This is the rear half of the robot's lower body, removed for service. Coordinates: robot axis and floor, y to the back.

- Front half: meets it on the plane y = 0, with outside radius 265 mm at z = 300, 257 at 430, 239 at 546 and 194.5 at the trim, z = 675. The lower edge is at z = 237. Spills must not run in at the joint.
- Round caps shared with the front half: spigots of 44 mm at x = ±272, z = 348, and 42 mm at x = ±241, z = 574.
- Frame: M4 threads in faces at x = ±150, y = 190, z = 278 and x = ±150, y = 175, z = 491.
- An 80 mm fan draws air in at x = 0, z = 318. A louvre, glued on outside over the air slots, sheds what runs down the shell. Its six gaps, 8 mm high, are centred at the shell on z = 284.5 to 339.5, 11 mm apart; above them it is solid to z = 359. A 30 mm knob comes through at x = −78, z = 320.
- A belt round the body, at the back from z = 388 to 546, carries two 40 N sprayers.

It is wiped daily with alcohol and chlorine. It covers live parts. 300 a year.

At 300 a year a large double-curved cover with built-in screw points justifies a mould. PC-ABS V0 gives the flame rating over live parts, and a two-part paint is chosen for the cleaners, with a wipe test still to come. The wall is 3 mm.

The shell leaves the tool straight backward, so everything runs that way. Four bosses reach in to the frame's faces. They are hollow from outside, so each M4 screw sits at the bottom of a well, on a 3 mm floor, and the shell comes off with four screws from behind. The belt covers the upper two, at z = 491, so it comes off first, with its sprayers.

At the joint a tongue, 1.4 mm thick and 2.8 mm long, lies behind the front half's edge. What runs down the outside has no straight way in. Each round cap is held in two half bores, one in each shell.

The air comes in through six slots of 100 × 6 mm, each within one gap of the louvre; a seventh, at z = 350, would be shut off by the louvre's solid top. The six give about 3,550 mm² of air passage, 98% of the open ring of an 80 mm fan, about 3,630 mm². At 5 mm high they would give 2,970 mm², only four fifths of it. The knob has a 31.5 mm hole, so the shell pulls off over it.

CAD program (CadQuery, mm):

```python
"""Lower rear shell."""

import cadquery as cq

BACK = (0, 1, 0)
SIDES = (1, -1)
CLEAR = {2.5: 2.9, 3: 3.4, 4: 4.5, 5: 5.5, 6: 6.6}
WALL, SEAM = 3, 0.4
LAP, LAP_PLAY = 2.8, 0.2  # at each seam a tongue of half the wall lies behind the other shell
BODY_Z, TRIM_Z = 237, 675
LOWER_ROWS = [(262.5, 220), (263, 237), (265, 300), (262, 388), (257, 430), (251.5, 470), (245.5, 510), (239, 546), (232, 575), (222.5, 605), (209, 638), (194.5, 675), (186, 698)]
LOW_POD = (272, 348, [(3, 25), (7, 27.5), (12, 34), (18, 46)])
MID_POD = (241, 574, [(3, 24), (10, 27), (20, 35), (30, 48)])
VENT_Z, VENT_COUNT, VENT_STEP, VENT_W, VENT_H = 284, 6, 11, 100, 6  # one slot within each gap of the louvre
RELEASE_X = -78
RELEASE_Z = 320
RELEASE_D = 30
TIER = 210
SHELF_T = 3
TAB_HOLE = 22
DECK = (256, (150, 190))
MID_SHELF = (DECK[0] + SHELF_T + TIER, (150, 175))


def inset_curve(rows, inset, count):
    """Even points on the curve through rows, moved to its left by inset."""
    curve = cq.Edge.makeSpline([cq.Vector(*p) for p in rows])
    spots = [(curve.positionAt(k / (count - 1)), curve.tangentAt(k / (count - 1))) for k in range(count)]
    return [(p.x - inset * t.y, p.y + inset * t.x) for p, t in spots]


def pod(size, inset, side):
    """A side pod; with an inset, the room in it, which runs out through its face."""
    face_x, z, flare = size
    curve = inset_curve(flare, -inset, 7)
    seat, back = flare[0][1] - inset, flare[-1][0] + 25
    line = [(face_x - d, r) for d, r in [(flare[0][0], seat), *curve[1:]]]
    return (
        cq.Workplane(cq.Plane((0, 0, z), (side, 0, 0), (0, 0, -side)))
        .spline(line)
        .lineTo(face_x - back, line[-1][1])
        .lineTo(face_x - back, 0)
        .lineTo(face_x + 2 * inset, 0)
        .lineTo(face_x + 2 * inset, seat)
        .close()
        .revolve(360, (0, 0), (1, 0))
    )


def hull(inset):
    """The smooth lower body, in the full round."""
    outline = inset_curve(LOWER_ROWS, inset, 22)
    return (
        cq.Workplane(cq.Plane((0, 0, 0), (0, -1, 0), (-1, 0, 0)))
        .spline(outline)
        .lineTo(0, outline[-1][1])
        .lineTo(0, outline[0][1])
        .close()
        .revolve(360, (0, 0), (0, 1))
    )


def form(inset):
    """The hull with its pods."""
    body = hull(inset)
    for size in [LOW_POD, MID_POD]:
        for side in SIDES:
            body = body.union(pod(size, inset, side))
    return body


# Where the shell's four bosses meet the frame's tabs
shell_bosses = [(s * x, y, z + TAB_HOLE) for z, (x, y) in (DECK, MID_SHELF) for s in SIDES]


def boss_cones(d, start=0.0, flare=1.4):
    return cq.Compound.makeCompound(
        [cq.Solid.makeCone(d / 2, d / 2 + flare, 80, cq.Vector(x, y + start, z), cq.Vector(*BACK)) for x, y, z in shell_bosses]
    )


def rear_half(body):
    """The part of a body behind the seam, between the shell's lower and upper edges."""
    z0, z1 = BODY_Z, TRIM_Z - SEAM
    return body.intersect(cq.Workplane(origin=(0, SEAM, z0)).box(600, 300 - SEAM, z1 - z0, centered=(True, False, False)))


def seam_slab(body):
    """The body's section at its seam, drawn out toward the front."""
    face = rear_half(body).faces("<Y").val()
    return cq.Workplane(obj=cq.Solid.extrudeLinear(face, cq.Vector(0, -LAP, 0)))


outer, inner = form(0), form(WALL)

# The wall, with screw bosses along the pull
part = rear_half(outer).cut(inner.cut(boss_cones(13)))

# The tongue, which lies in a rebate of the front half
tongue = seam_slab(form((WALL + LAP_PLAY) / 2)).intersect(seam_slab(outer)).cut(seam_slab(inner))
part = part.union(tongue)

# Screw holes
part = part.cut(boss_cones(8.5, WALL))
for spot in shell_bosses:
    part = part.cut(cq.Workplane(obj=cq.Solid.makeCylinder(CLEAR[4] / 2, WALL, cq.Vector(*spot), cq.Vector(*BACK))))

vents = (
    cq.Workplane("XZ", origin=(0, 220, 0))
    .pushPoints([(0, VENT_Z + k * VENT_STEP) for k in range(VENT_COUNT)])
    .slot2D(VENT_W, VENT_H)
    .extrude(-60)
)
release = cq.Workplane("XZ", origin=(RELEASE_X, 280, RELEASE_Z)).circle((RELEASE_D + 1.5) / 2).extrude(50)  # for the brake release

result = part.cut(vents).cut(release)
```
